- Purpose: stops the two bodies of a ball nut from turning against each other, across a 6.56 thick spacer, and keeps the spacer in.
- Datum: the rear body's front face, and the nut's axis.
- Rear body: keyway 6.02 wide, floor at radius 21.7, round end 10 behind the datum; M3 thread in the floor at 4.25 for an ISO 7046 M3 x 6 screw.
- Front body: begins 6.56 ahead of the datum; keyway 10 long with a round end, floor at radius 21.6. One such keyway is 5.99 wide, the opposite one 6.2.
- All keyway corners have a 0.5 radius.
- The housing bore, radius 25, passes over it.
- Spacer: a notch 6.2 wide, floor at radius 21.6, which this part covers without pressing on it.
- Worst torque between the bodies 32 N m, at 40 kN of thrust; the same thrust clamps the spacer, at 22 mean radius.
- Service must get it out again, with no grip from the side.
- Quantity: 6,000 a year.

Drawn C45 key steel comes 6 wide, so the sides that locate need no machining. A length is sawn off, and one end is rounded to a 3 mm radius.

It is 18.75 long: 7.25 in the rear body, 6.56 over the spacer and 4.9 in the front body. There the square end stays in the keyway's straight part. Friction on the clamped spacer holds the torque from a coefficient of 32 / (40,000 x 0.022) = 0.036 upward. Greased steel has about 0.1, so the key carries little and needs no hardening.

At 3 high its top lies at radius 24.7, under the housing. Edges rounded to 0.5 match the keyway's corners.

The hole does two jobs. It lets the M3 screw through and is tapped M4, so that a larger screw can draw the key out. Its countersink is 6.4 across, slightly wider than the key, and just breaks the edges.

CAD program (CadQuery, mm):

```python
"""Key. Stands on the keyway's floor, with its screw at the origin."""

import cadquery as cq

KEY_W = 6
KEY_H = 3
KEY_REACH, KEY_NOSE = 15.75, KEY_W / 2  # from its screw to the square end and to the round one
ROOT_R = 0.5  # in the keyways' corners and on the keys' edges
KEY_SINK = 6.4
JACK_D = 4

outline = (
    cq.Workplane("XY")
    .center(-KEY_REACH / 2, 0)
    .rect(KEY_REACH, 2 * KEY_W)
    .extrude(KEY_H)
    .union(cq.Workplane("XY").circle(KEY_NOSE).extrude(KEY_H))
)

key = (
    cq.Workplane("XY", origin=(-KEY_REACH, 0, 0))
    .box(KEY_REACH + KEY_W, KEY_W, KEY_H, centered=(False, True, False))
    .edges("|X")
    .fillet(ROOT_R)
    .intersect(outline)
    .faces(">Z")
    .workplane(origin=(0, 0, 0))
    .cskHole(JACK_D, KEY_SINK, 90)
)

result = key
```
